Hang the travel motor of our slide stainer from the left end wall. Datum: the wall's inner face, on the belt's centre line; x runs inwards, y backwards, z up.

- Motor: NEMA 23, 0.7 kg, shaft up, axis at x = 34. Body 57 mm square, pilot 38.1 mm, four M5 clearance holes on a 47.14 mm square. Its face is at z = −13.
- Pulley: 36 mm across, underside at z = −9.5.
- Wall: 3 mm steel with two 5.5 mm holes at y = ±21, z = 4. Screws can only be driven from outside.
- The belt pulls inwards with 90 N in all.
- A fixed beam passes at z = 14, and a moving plate at y = 34. A sheet hanger on the plate's front passes at y = 32.5, and the belt's clamp, which moves with it, comes up to x = 69.

It sits in a dry bay behind a cover. 200 a year.

Only 3.5 mm separate the motor's face from the pulley, so the motor must hang under a thin shelf. An angle of 3 mm S235 leaves 0.5 mm there. It is laser-cut, bent once and zinc-plated, and needs no tool of its own.

The upright leg is 25 mm high and ends 2 mm under the beam. It carries two pressed-in M5 nuts, since the screws come from outside. They sit 4 mm above the belt's line, so the pull goes almost straight into them, little more than 45 N each.

The shelf reaches 64 mm and covers the whole motor. At 62 mm wide it stays 3 mm clear of the moving plate and 1.5 mm clear of the plate's hanger; the belt's clamp stops 5 mm short of it. Belt and motor weight bend it with about 1.3 N m; across the first two motor holes 51 × 3 mm remain, which gives 17 MPa, and beside the pilot hole it is some 20 MPa.

The pilot hole is 38.3 mm. The two motor holes nearest the wall lie within 2 mm of the bend and would be pulled out of shape, so the motor's holes are drilled after bending.

CAD program (build123d, mm):

```python
"""Motor bracket, drawn where it sits in the stainer: the brief's datum is at (-670, 304, 160), and the axes run the same ways."""

from itertools import pairwise
from build123d import *

UP, DOWN, LEFT, RIGHT, FRONT, BACK = (0, 0, 1), (0, 0, -1), (-1, 0, 0), (1, 0, 0), (0, -1, 0), (0, 1, 0)
SIDES = (-1, 1)
CUT, FLIP = Mode.SUBTRACT, Rot(180, 0, 0)
CLEAR = {3: 3.4, 4: 4.5, 5: 5.5, 6: 6.6}  # ISO 273 clearance holes
CLINCH = {3: (4.2, 6.3, 1.5), 4: (5.4, 7.9, 2), 5: (6.4, 8.7, 2)}  # self-clinching nuts: sheet hole, body, height
SKIN = 1.5
SHEET = 2
PLATE = 3
SEAM = 0.3
END, DEPTH, CHEEK_W = 700, 480, 30
BAY = END - CHEEK_W
WALL_OUT = BAY + PLATE
FLANGE_X = 687
HOUSING_Y = 358
HOUSING_TOP = 410
REAR = DEPTH - SKIN
SILL_TOP = 150
COVER_LAP = 20
VENT_X = -238
VENT_Z = 344
SLOT_LEDGE = (6, 20)
LEDGE_SCREW_AT = (662, 249)
STATIONS, STATION_PITCH, FIRST_STATION, TANK_Y = 18, 70, -585, 148
STATION_X = [FIRST_STATION + k * STATION_PITCH for k in range(STATIONS)]
OVEN_X = STATION_X[0]
BASIN_Y = (47, 249)
OVEN_WALL_X = OVEN_X - 38.5
HEATER = (60, 45)
HEATER_BOLTS = 50
HEATER_Z = 152
PROBE_X = OVEN_X - 32
COLUMN_X = 173
SEAT_Y = 310
X_RAIL_Z = 203
X_BLOCK = (50, 42, 28)
BELT_Y = 304
MOTOR_X = -636
BRACKET_Z, BRACKET_W, BRACKET_TOP, BRACKET_REACH, BRACKET_BOLTS = 147, 62, 172, 64, 42  # the belt pulls 13 from the motor's face
JACK_Z = 141
NEMA23_BOLTS = 47.14
NEMA23_PILOT = 38.1
CHAIN_Y = 345
CHAIN_Z = 77
CHAIN_R = 28
LINK = (30, 21, 13)
LINK_BOLTS = 14
RAIL_COVER_Y = (254, 335)
RAIL_COVER_TOP = 247
CORNER_BOLT = (15, 11)
SPINE_Y = (SEAT_Y + X_BLOCK[2], 346)
LEAF = (100, 25, 2.5)
LEAF_BOLTS = (35, 16)
HINGE_X = 322
HINGE_Y = 374
POD_X, POD_TOP, POD_TILT, BEZEL, BEZEL_WALL = 364, 197, 28, (240, 135, 20), 2.5
PANEL_Y = 386
UNIT_Z = 245
DRIVER_X = (-95, 20)
GUARD_X = 97
RELAY_X = 495
TERMINAL_AT = (440, 160)
DRIVER_BOLTS = (112, 79)
GUARD_BOLTS = 82
RELAY_BOLTS = 47.6
TERMINAL_BOLTS = 76
INLET_X = 400
INLET_Z = 106
INLET_BOLTS = 44
FAN_PLATE = (124, 90)


def spot(x, y, z, way):
    """A place whose z axis looks along way: for a screw, the way its head looks."""
    return Plane((x, y, z), x_dir=BACK if way[0] else RIGHT, z_dir=way).location


def grid(pitch_a, pitch_b):
    return [(a * pitch_a / 2, b * pitch_b / 2) for a in SIDES for b in SIDES]


def row(count, pitch):
    return [(k - (count - 1) / 2) * pitch for k in range(count)]


def moved(place, spots):
    return [place * s for s in spots]


def sunk(spots, deep):
    return [s * Pos(0, 0, -deep) for s in spots]


def behind(spots, grip):
    """The seats of the nuts for these screws."""
    return [s * FLIP for s in sunk(spots, grip)]


def on_panel(x, z, rise=0):
    return Plane((x, PANEL_Y + rise, z), x_dir=LEFT, z_dir=BACK).location


COLUMN = Pos(COLUMN_X, 0, 0)
POD = Pos(POD_X, -SEAM, POD_TOP) * Rot(90 - POD_TILT, 0, 0) * Pos(0, -BEZEL[1] / 2, BEZEL[2])
HEATER_SEAT = spot(OVEN_WALL_X, TANK_Y, HEATER_Z, LEFT)
PROBE = spot(PROBE_X, BASIN_Y[1] + SKIN, HEATER_Z, BACK)
X_MOTOR = Pos(MOTOR_X, BELT_Y, BRACKET_Z)
FUME = spot(VENT_X, DEPTH, VENT_Z, BACK)
CORNERS = [Plane((s * BAY, RAIL_COVER_Y[0] + SKIN, RAIL_COVER_TOP - SKIN), x_dir=BACK if s > 0 else DOWN, z_dir=(-s, 0, 0)).location for s in SIDES]
X_BUFFERS = [spot(s * BAY, sum(SPINE_Y) / 2, X_RAIL_Z, (-s, 0, 0)) for s in SIDES]
LINKS = [spot(0, CHAIN_Y, CHAIN_Z - LINK[2] / 2, UP), spot(0, CHAIN_Y, CHAIN_Z + 2 * CHAIN_R + LINK[2] / 2, DOWN)]
CHEEK_BACK_SCREWS = [spot(s * FLANGE_X, DEPTH, z, BACK) for s in SIDES for z in (110, 370)]
FRONT_END_SCREWS = [spot(s * WALL_OUT, 14, z, (s, 0, 0)) for s in SIDES for z in (100, 175)]
HOUSING_END_SCREWS = [spot(s * WALL_OUT, y, 384, (s, 0, 0)) for s in SIDES for y in (385, 450)]
COVER_SCREWS = [spot(x, DEPTH, z, BACK) for x in row(5, 320) for z in (SILL_TOP - COVER_LAP / 2, HOUSING_TOP - 15)]
LEDGE_SCREWS = [spot(s * LEDGE_SCREW_AT[0], HOUSING_Y - SLOT_LEDGE[0], LEDGE_SCREW_AT[1], FRONT) for s in SIDES]
HEATER_HOLES = [Pos(a, b, HEATER[1]) for a, b in grid(HEATER_BOLTS, HEATER_BOLTS)]
HEATER_SCREWS = moved(HEATER_SEAT, HEATER_HOLES)
BRACKET_SCREWS = [spot(-WALL_OUT, BELT_Y + s * BRACKET_BOLTS / 2, BRACKET_TOP - 8, LEFT) for s in SIDES]
IDLER_BRACKET_SCREWS = [spot(WALL_OUT + PLATE, BELT_Y + s * BRACKET_BOLTS / 2, JACK_Z, RIGHT) for s in SIDES]
X_MOTOR_SCREWS = [X_MOTOR * Pos(a, b, PLATE) for a, b in grid(NEMA23_BOLTS, NEMA23_BOLTS)]
CORNER_HOLES = [spot(a, b, -PLATE, DOWN) for a, b in ((13, 26), (26, 13))]
CORNER_TOP_HOLES = [spot(CORNER_BOLT[0], -SKIN, CORNER_BOLT[1], FRONT), spot(-SKIN, *CORNER_BOLT, LEFT)]
LINK_HOLES = [Pos(s * LINK_BOLTS / 2, 0, SKIN) for s in SIDES]
FIXED_LINK_SCREWS, MOVING_LINK_SCREWS = (moved(p, LINK_HOLES) for p in LINKS)
LEAF_HOLES = [(k * LEAF_BOLTS[0], LEAF_BOLTS[1]) for k in (-1, 0, 1)]
HINGE_SCREWS = [spot(s * HINGE_X + a, HINGE_Y + b, HOUSING_TOP + LEAF[2], UP) for s in SIDES for a, b in LEAF_HOLES]
BEZEL_CHIN_SCREWS = [spot(s * 80, -BEZEL[1] / 2, -12, FRONT) for s in SIDES]
POD_SCREWS = [spot(POD_X + s * 90, SKIN, z, BACK) for s in SIDES for z in (96, 156)]
X_DRIVER_SCREWS, Z_DRIVER_SCREWS = ([on_panel(x + s * bolts / 2, UNIT_Z, 3) for s in SIDES] for x, bolts in zip(DRIVER_X, DRIVER_BOLTS))
GUARD_SCREWS = [on_panel(GUARD_X, UNIT_Z + s * GUARD_BOLTS / 2, 3) for s in SIDES]
RELAY_SCREWS = [on_panel(RELAY_X, UNIT_Z + s * RELAY_BOLTS / 2, 3) for s in SIDES]
TERMINAL_SCREWS = [on_panel(TERMINAL_AT[0] + s * TERMINAL_BOLTS / 2, TERMINAL_AT[1], 7) for s in SIDES]
INLET_SCREWS = [spot(INLET_X + s * INLET_BOLTS / 2, REAR + 3, INLET_Z, BACK) for s in SIDES]
FAN_PLATE_SCREWS = [FUME * Pos(a, b, SKIN) for a, b in grid(FAN_PLATE[0] - 16, 60)]
CORNER_NUTS = behind(CORNER_HOLES, PLATE + SHEET) + behind(CORNER_TOP_HOLES, SKIN + SHEET)
LINK_NUTS = behind(MOVING_LINK_SCREWS, 2 * SKIN)
CLINCH_NUTS = {
    "Wall nut": (4, behind(CHEEK_BACK_SCREWS, SKIN + PLATE) + behind(X_BUFFERS, PLATE), ("Left wall-1", "Right wall-1")),
    "Front nut": (4, behind(FRONT_END_SCREWS, PLATE + SKIN), ("Front panel-1",)),
    "Housing nut": (4, behind(HOUSING_END_SCREWS, PLATE + SHEET) + behind(COVER_SCREWS[1::2], SKIN + SHEET), ("Rear housing-1",)),
    "Sill nut": (4, behind(COVER_SCREWS[::2], SKIN + SHEET), ("Rear sill-1",)),
    "Inlet nut": (3, behind(INLET_SCREWS, 3 + SHEET), ("Rear sill-1",)),
    "Cover nut": (4, behind(FAN_PLATE_SCREWS, 2 * SKIN), ("Rear cover-1",)),
    "Ledge nut": (3, behind(LEDGE_SCREWS, SLOT_LEDGE[0] + SHEET), ("Rear housing-1",)),
    "Probe nut": (4, behind([PROBE], SKIN), ("Basin-1",)),
    "Heater nut": (4, behind(HEATER_SCREWS, HEATER[1] + SKIN), ("Oven wall-1",)),
    "Hinge nut": (4, behind(HINGE_SCREWS, LEAF[2] + SHEET), ("Rear housing-1",)),
    "Bracket nut": (5, behind(BRACKET_SCREWS + IDLER_BRACKET_SCREWS, 2 * PLATE), ("Motor bracket-1", "Right wall-1")),
    "Corner nut": (4, [s for p in CORNERS for s in moved(p, CORNER_NUTS)], ("Cover corner-1", "Cover corner-2")),
    "Hanger nut": (3, moved(COLUMN, LINK_NUTS), ("Chain hanger-1",)),
    "Unit nut": (4, behind(X_DRIVER_SCREWS + GUARD_SCREWS + RELAY_SCREWS, 3 + SHEET) + behind(TERMINAL_SCREWS, 7 + SHEET), ("Mounting plate-1",)),
    "Driver nut": (3, behind(Z_DRIVER_SCREWS, 3 + SHEET), ("Mounting plate-1",)),
    "Pod nut": (4, behind(POD_SCREWS, 2 * SKIN), ("Pod-1",)),
    "Chin nut": (3, moved(POD, behind(BEZEL_CHIN_SCREWS, BEZEL_WALL + SKIN)), ("Pod-1",)),
}


def about(size, middle=0):
    return middle - size / 2, middle + size / 2


def bore(spots, d, deep, mode=CUT):
    """Holes (or pegs) that run in from each spot."""
    with Locations(*spots):
        Cylinder(d / 2, deep, align=(Align.CENTER, Align.CENTER, Align.MAX), mode=mode)


def outline(plane, corners, radii=()):
    """A polygon; radii pairs a corner's number with its rounding."""
    with BuildSketch(plane) as sketch:
        Polygon(*corners, align=None)
        for k, r in radii:
            fillet(sketch.vertices().sort_by_distance(corners[k])[0], r)
    return sketch.sketch


def folded(plane, line, t, r=None):
    """The section of a folded sheet that lies to the left of the line."""
    line, r = [Vector(p) for p in line], r or t
    ways = [(b - a).normalized() for a, b in pairwise(line)]
    lefts = [Vector(-w.Y, w.X) for w in ways]
    back = [p + (m + n) * (t / (1 + m.dot(n))) for p, m, n in zip(line, [lefts[0], *lefts], [*lefts, lefts[-1]])]
    radii = []
    for k, (a, b) in enumerate(pairwise(ways), 1):
        outer = a.cross(b).Z > 0
        radii += [(k, r + t * outer), (-k - 1, r + t * (not outer))]
    return outline(plane, line + back[::-1], radii)


def fold_along_y(line, t, ys):
    extrude(folded(Plane.XZ.offset(-ys[0]), line, t), ys[1] - ys[0], BACK)


def on_side(side, spots):
    return [s for s in spots if s.position.X * side >= 0]


def clinch_holes(name, t, side=0):
    m, seats, _ = CLINCH_NUTS[name]
    bore(on_side(side, seats), CLINCH[m][0], t)


with BuildPart() as part:
    fold_along_y([(-BAY, BRACKET_TOP), (-BAY, BRACKET_Z), (BRACKET_REACH - BAY, BRACKET_Z)], PLATE, about(BRACKET_W, BELT_Y))
    clinch_holes("Bracket nut", PLATE, -1)
    bore([X_MOTOR * Pos(0, 0, PLATE)], NEMA23_PILOT + 0.2, PLATE)
    bore(X_MOTOR_SCREWS, CLEAR[5], PLATE)

result = part.part
```
